- Cools one insulated TO-220F diode that loses 2 W in a fanless power supply; its mounting face may run 35 K above the air around it.
- Datums (mm): the diode's mounting face, its centreline, the board's surface. The board stands upright; "ahead" is the side the diode is on.
- Diode: M3 screw, 18 off the board.
- Two solder tabs on the rear face, held by 2.5 mm rivets 7.5 off the board, 13 each side of the centreline. They carry the sink clear of the copper.
- Room: 30 off the board, 62 ahead, 5 behind, 18.5 above the centreline and 22 below.
- The sink is on the output's minus. Mains windings need 6 clearance: a cylinder of radius 10.75, its axis vertical, 13 off the board and 30 ahead, its top end 9.5 below the centreline.
- 100,000 a year.

To hold 35 K at 2 W I need 17.5 K/W or better. A plate standing behind the diode is too small in this room, so I bend it into an angle and run a 60 mm flange forward over the board. Both faces together give about 50 cm², which I estimate at 13 K/W, or a 26 K rise.

The sheet is 2 mm aluminium 1050-H14, soft enough to bend to an inside radius of one thickness and a good conductor along the flange. A die pierces, blanks and bends it, and black anodising helps it radiate.

The flange would pass about 2 mm over the mains windings. A notch 24 mm wide and 14 mm deep opens it there and leaves 6.4 mm. The sheet starts 3 mm off the board, clear of the copper. The holes are 3.2 mm for the screw and 2.6 mm for the rivets; the tabs do the soldering, because anodised aluminium will not take solder.

The model, in CadQuery:

```python
"""Rectifier sink."""

import cadquery as cq

TRANSFORMER_AT = (36, 50)
SINK_Y = 66
SINK_T, SINK_W, SINK_H, SINK_GAP, SINK_HOLE = 2, 35, 28, 3, 3.2
RECTIFIER_FLANGE = 60
NOTCH_Y, NOTCH_W, NOTCH_H, NOTCH_R = TRANSFORMER_AT[0] - SINK_Y, 24, 14, 2
TAB_PITCH = 26
RIVET_H = 7.5
RIVET_HOLE = 2.6
DEVICE_H = 18


def row(count, pitch, centre=0):
    return [centre + (n - (count - 1) / 2) * pitch for n in range(count)]


def heat_sink(flange):
    """An angle that its tabs hold clear of the board, which lies at x = 0."""
    return (
        cq.Workplane("XY")
        .polyline([
            (SINK_GAP, 0),
            (SINK_H - SINK_T, 0),
            (SINK_H - SINK_T, SINK_T - flange),
            (SINK_H, SINK_T - flange),
            (SINK_H, SINK_T),
            (SINK_GAP, SINK_T),
        ])
        .close()
        .extrude(SINK_W / 2, both=True)
        .edges("|Z")
        .edges(cq.selectors.NearestToPointSelector((SINK_H - SINK_T, 0, 0)))
        .fillet(SINK_T)
        .edges("|Z")
        .edges(cq.selectors.NearestToPointSelector((SINK_H, SINK_T, 0)))
        .fillet(2 * SINK_T)
        .copyWorkplane(cq.Workplane("XZ"))
        .pushPoints([(DEVICE_H, 0)])
        .hole(SINK_HOLE)
        .copyWorkplane(cq.Workplane("XZ"))
        .pushPoints([(RIVET_H, z) for z in row(2, TAB_PITCH)])
        .hole(RIVET_HOLE)
    )


notch = (
    cq.Workplane("YZ")
    .center(NOTCH_Y, -SINK_W / 2)
    .rect(NOTCH_W, 2 * NOTCH_H)
    .extrude(SINK_H)
    .edges("|X")
    .fillet(NOTCH_R)
)

result = heat_sink(RECTIFIER_FLANGE).cut(notch)
```
